This is the bottom of an outdoor control cabinet, 620 mm wide and 300 mm deep, whose walls have outside corners of 4.5 mm radius. The complete cabinet weighs about 50 kg and stands on two arms. Positions are from the middle of the back edge. The arms' flat tops lie from −270 to −220 mm and from 230 to 280 mm across, with M8 bolts at ±250 mm, 70 and 230 mm from the back. Eight cables drop from terminals 50 mm apart, from −175 to +175 mm; in that order they are 14, 12, 8, 7, 12, 8, 12 and 7 mm thick. A 5 mm earth wire also enters. Every entry must keep the cabinet at IP54. Sixty a year.

All nine cables enter from below, where rain can't run in along them. Each gets a screwed gland: M25 grips 9 to 18 mm and M16 grips 4.5 to 10 mm, so there are four M25 and five M16.

The glands screw straight into the plate, which saves nuts inside a crowded cabinet. That sets the thickness: 4 mm gives 2.7 turns of the 1.5 mm thread. It also lets the floor carry 50 kg on four bolts without ribs.

The eight stand in a row 110 mm from the back, each under its terminal. At 50 mm pitch, two M25 hexagons of 35 mm across corners still leave 15 mm for a spanner, and the row's ends clear the arms. The earth wire's gland sits apart, at −150 mm across and 190 mm from the back.

The S235 plate is laser-cut with its four 9 mm bolt holes, then drilled and tapped in a jig.

The model, in build123d:

```python
"""Cabinet floor."""

from typing import NamedTuple
from build123d import *

Z = Vector(0, 0, 1)
ON_BASE = (Align.CENTER, Align.CENTER, Align.MIN)
PITCH = {3: 0.5, 4: 0.7, 5: 0.8, 6: 1, 8: 1.25, 10: 1.5, 12: 1.75, 16: 2, 20: 2.5, 24: 3}  # ISO 261, coarse
CLEAR = {3: 3.4, 4: 4.5, 5: 5.5, 6: 6.6, 8: 9, 10: 11, 12: 13.5, 16: 17.5, 20: 22, 24: 26}  # ISO 273, medium


class Bore(NamedTuple):
    """A drilled hole; with a pitch it is tapped, and d is its thread."""

    at: Vector
    along: Vector
    d: float
    depth: float
    pitch: float = 0
    blind: bool = False


def tapped(at, along, size, depth, blind=False, pitch=None):
    return Bore(Vector(at), along, size, depth, pitch or PITCH[size], blind)


def gland_tap(at, size, t):
    """For a metric cable gland, through a plate. M25 grips 9 to 18 mm, M16 4.5 to 10."""
    return tapped(Vector(at) + Z * t, -Z, size, t, pitch=1.5)


CABINET_W = 620
CABINET_D = 300
CABINET_T = 1.5
CABINET_FLOOR_T = 4
CABINET_ARMS, CABINET_BOLTS = (-250, 250), (70, 230)
CORNER = 3 * CABINET_T
GLANDS, GLAND_W = [-175 + 50 * k for k in range(8)], 110
EARTH_GLAND = Vector(-150, -190)
FLOOR_GLANDS = [*zip((Vector(u, -GLAND_W) for u in GLANDS), (25, 25, 16, 16, 25, 16, 25, 16)), (EARTH_GLAND, 16)]
CABINET_FLOOR_TAPS = [gland_tap(at, size, CABINET_FLOOR_T) for at, size in FLOOR_GLANDS]


def drill(holes):
    """Cuts the holes in the part being built. A blind thread has four pitches of core hole under it."""
    for d, depth in {(h.d, h.depth) for h in holes}:
        with Locations(*(Plane(h.at, z_dir=h.along) for h in holes if (h.d, h.depth) == (d, depth))):
            Cylinder(d / 2, depth, align=ON_BASE, mode=Mode.SUBTRACT)
    for h in holes:
        if h.blind:
            with Locations(Plane(h.at, z_dir=h.along)):
                Cylinder((h.d - h.pitch) / 2, h.depth + 4 * h.pitch, align=ON_BASE, mode=Mode.SUBTRACT)


def pierce(d, *places):
    """Round holes in the sketch being built."""
    with Locations(*places):
        Circle(d / 2, mode=Mode.SUBTRACT)


with BuildPart() as p:
    with BuildSketch():
        with Locations((0, -CABINET_D / 2)):
            RectangleRounded(CABINET_W, CABINET_D, CORNER)
        pierce(CLEAR[8], *((u, -w) for u in CABINET_ARMS for w in CABINET_BOLTS))
    extrude(amount=CABINET_FLOOR_T)
    drill(CABINET_FLOOR_TAPS)

result = p.part
```
